Two taper roller bearings, 30 × 55 × 17 mm, carry a hand-turned swivel, and this part sets their end play. Their cones slide on a 30 mm g6 steel shaft with the small ends facing each other, nominally 49 mm apart. A nut clamps cones and spacer together, and the finished play must be 0.02 to 0.05 mm. The cones' small faces are 35.5 mm across, with the cage just outside. The aluminium housing round it has a 47 mm bore, and its temperature may change by 20 K. The part turns with the shaft in grease. 40 are made a year.

Only the length has to be exact, and it differs with each pair of bearings. I turn and bore the ring from 42CrMo4 tube, part it off, face it, and grind it to the length that its own pair asks for, nominally 49 mm. Steel grinds well to parallel faces and expands with the shaft, so the nut's clamping does not change with temperature.

The outside is 35 mm, just inside the cone's 35.5 mm face. That gives the widest seat that cannot touch the cage. The bore is 30.06 mm, a loose slide on the shaft, because the cones do the centring. A 0.5 mm chamfer at each end of the bore helps it onto the shaft.

The aluminium housing grows more than the steel: 49 mm × 11 × 10⁻⁶ × 20 K = 0.011 mm. That takes away end play, and the lower limit of 0.02 mm covers it.

The part in CadQuery (millimetres):

```python
"""Cone spacer."""

import cadquery as cq

LEAD = 0.5  # lead-in chamfer at each end of the bore
SHAFT_D = 30
LAND_D = 35
BEARING_T = 17
BEARING_PITCH = 66
SPACER_L = BEARING_PITCH - BEARING_T
SLEEVE_BORE = SHAFT_D + 0.06
outside = LAND_D
bore = SLEEVE_BORE
length = SPACER_L
lead = LEAD

result = (
    cq.Workplane("XY")
    .circle(outside / 2)
    .circle(bore / 2)
    .extrude(length)
    .edges("%CIRCLE")
    .edges(cq.selectors.RadiusNthSelector(0))
    .chamfer(lead)
)
```
